Rotors on a balancing machine tend to creep along their support rollers. At each shaft end a small roller stops them; this arm carries that roller on an upright post.

- Datum: the roller's upright axis.
- Roller: a bought track roller, 32 mm across and 14 mm wide, on top of the arm. Its 12 mm stud is 25 mm long, plain for the first 12 mm and then threaded M12 x 1.5.
- The roller's rim, and nothing else, may touch the shaft's end.
- Post: 20 mm across, with an M10 thread in its flat top, 30 mm below the rotor's axis. A 20 mm washer goes under the screw's head.
- With the post fixed, the roller must be adjustable towards the shaft by at least 45 mm, using one key.
- Axial push: estimated at 50 N, still to be tested.
- The machine has two ends to guard, and 120 machines are built a year: 240 arms.

Fifty newtons hardly loads a steel bar, so the roller's stud and the adjustment decide the sizes.

- **Form:** a flat bar of 106 x 28 x 16 mm with 8 mm corners, milled from S235 and blackened.
- **Thickness:** arm and lock washer together must be thicker than the stud's 12 mm plain part, or the nut would run out of thread before it clamps. At 16 mm, 9 mm of stud is left for a 1.1 mm lock washer and a 6 mm thin nut.
- **Nose:** it ends 13 mm from the roller's axis. The roller's 16 mm radius stands 3 mm beyond it and meets the shaft first.
- **Slot:** 11 mm wide for the M10 screw, with end centres 30 and 78 mm from the roller's axis. That gives 48 mm of adjustment. At the near end the washer still clears the roller's rim by 30 - 10 - 16 = 4 mm.

The model, in OpenSCAD:

```openscad
// Stop arm.

$fn = 96;

ARM_L = 106;
ARM_W = 28;
ARM_T = 16;
ARM_NOSE = 13;
ARM_SLOT = [30, 78];
THRUST_M = 12;
eps = 0.01;

module rounded(size, radius) {
    offset(r = radius) offset(delta = -radius) square(size);
}

// Round-ended slot between two centres.
module slot(width, a, b) {
    hull()
        for (p = [a, b])
            translate(p) circle(d = width);
}

difference() {
    linear_extrude(ARM_T)
        translate([-ARM_NOSE, -ARM_W / 2])
            rounded([ARM_L, ARM_W], 8);

    translate([0, 0, -eps])
        cylinder(d = THRUST_M, h = ARM_T + 2 * eps);

    translate([0, 0, -eps])
        linear_extrude(ARM_T + 2 * eps)
            slot(11, [ARM_SLOT[0], 0], [ARM_SLOT[1], 0]);
}
```
